Right index-finger button for a toy drone controller, 200,000 a year. Datum: middle of its opening on the case's outer face, x outboard along the wall, y outward, z toward the user from the case's parting plane; mm.

The opening is 18 wide, from z = 0 to -6.75, in a 2.5 wall. The case offers two pivot sockets at (-22.5, -10.3), bores 2.7 to 2.8, with faces at z = -0.8 and -6; they stay so wide to z = 4 and -10. A switch plunger, 3.5 across, 2 N, 0.25 travel, points outward with its tip at (-3, -4.4, 1.5). Behind the opening lies the circuit board's edge, z = -2.5 to -4.1, running from (-5.8, -5.3) to (9, -5.7) and falling back inboard to (-10, -9.5).

The click should take 1.5 to 3 N anywhere on the face. A push of 50 N must not reach the switch alone.

A button this wide would jam if it slid in a 2.5 mm wall, so it swings on a lever from the sockets. It is one ABS moulding with its own 2.5 mm pivot pin, whose ends are chamfered to find the bores. The lever is 4.6 mm wide and leaves 0.3 mm to each socket face.

The face is 17.4 mm long. The plunger sits higher than the button's middle, so a flag 1.25 mm thick rises behind the wall to meet it. The flag also stops the button from falling out.

It touches the plunger's outboard edge, 21.25 mm from the pin. The finger then needs 1.9 N in the middle, 3.1 N at the inner end and 1.4 N at the outer end. Both ends fall just outside the range, which the given pivot does not allow to be evened out.

Pressed hard, the button's outer end or the lever's heel lands on the board's edge. The button is hollow from behind.

The model, in CadQuery:

```python
"""Right shoulder button. Built about the brief's datum, with its axes; side 1 is the right one."""

from math import cos, radians, sin
import cadquery as cq

BUMPER_L, BUMPER_OUT, BUMPER_SLANT = 17.4, 1.6, 2.5
BUMPER_H = 6.2
BUMPER_Z = -3.4
BUMPER_BACK = -4.4
PIN_X, PIN_Y, PIN_D, PIN_ENDS, PIN_POINT = -22.5, -10.3, 2.5, (-9, 3), 0.6  # the pivot lies far inboard, so the whole face works the switch
LEVER_T = 2
LEVER_W = 4.6
BUMPER_END = 1.8
SIDE_X = -3
FLAG_W = 11
FLAG_T = 1.25


def polar(radius, angle):
    return radius * cos(radians(angle)), radius * sin(radians(angle))


def rod(d, z0, z1):
    """A plain round pin or hole."""
    return cq.Workplane("XY", origin=(0, 0, min(z0, z1))).circle(d / 2).extrude(abs(z1 - z0))


def rounded(height, length, r):
    """A rounded rectangle for the ZX plane, height along Z and length along X."""
    return cq.Sketch().rect(height, length).vertices().fillet(r)


side = 1

end = -BUMPER_L / 2
back = cq.Workplane("ZX", origin=(0, BUMPER_BACK, BUMPER_Z))

button = back.placeSketch(rounded(BUMPER_H, BUMPER_L, 1.5)).extrude(BUMPER_OUT + 1 - BUMPER_BACK, taper=1)
front = cq.Plane(origin=(0, BUMPER_OUT, 0), xDir=(0, 0, 1), normal=(*polar(1, 90 + BUMPER_SLANT), 0))
button = button.cut(cq.Workplane(front).rect(40, 40).extrude(10))
button = button.faces(">Y").edges().fillet(0.9)

# flag that stops on the wall and works the switch
flag = (
    cq.Workplane("ZX", origin=(SIDE_X / 2, BUMPER_BACK, PIN_ENDS[1] - 0.5 - 4 / 2))
    .rect(4, FLAG_W)
    .extrude(FLAG_T)
    .edges("|Y")
    .fillet(0.8)
)

# lever to the pivot, which twists a little and so spares the switch
lever = (
    cq.Workplane("XY", origin=(0, 0, BUMPER_Z))
    .polyline([
        (end + BUMPER_END, BUMPER_BACK),
        (end, BUMPER_BACK),
        (PIN_X, PIN_Y + LEVER_T / 2),
        (PIN_X, PIN_Y - LEVER_T / 2),
        (end + 1.3, BUMPER_BACK - 1.6),
    ])
    .close()
    .extrude(LEVER_W / 2, both=True)
)

pin = rod(PIN_D, *PIN_ENDS).faces("|Z").edges().chamfer(PIN_POINT).translate((PIN_X, PIN_Y, 0))

pocket = back.placeSketch(rounded(BUMPER_H - 2.6, BUMPER_L - 2 * BUMPER_END, 0.6)).extrude(
    BUMPER_OUT - 1.6 - BUMPER_BACK, taper=1
)

button = button.union(flag).union(lever).union(pin).cut(pocket)

result = button if side > 0 else button.mirror("YZ")
```
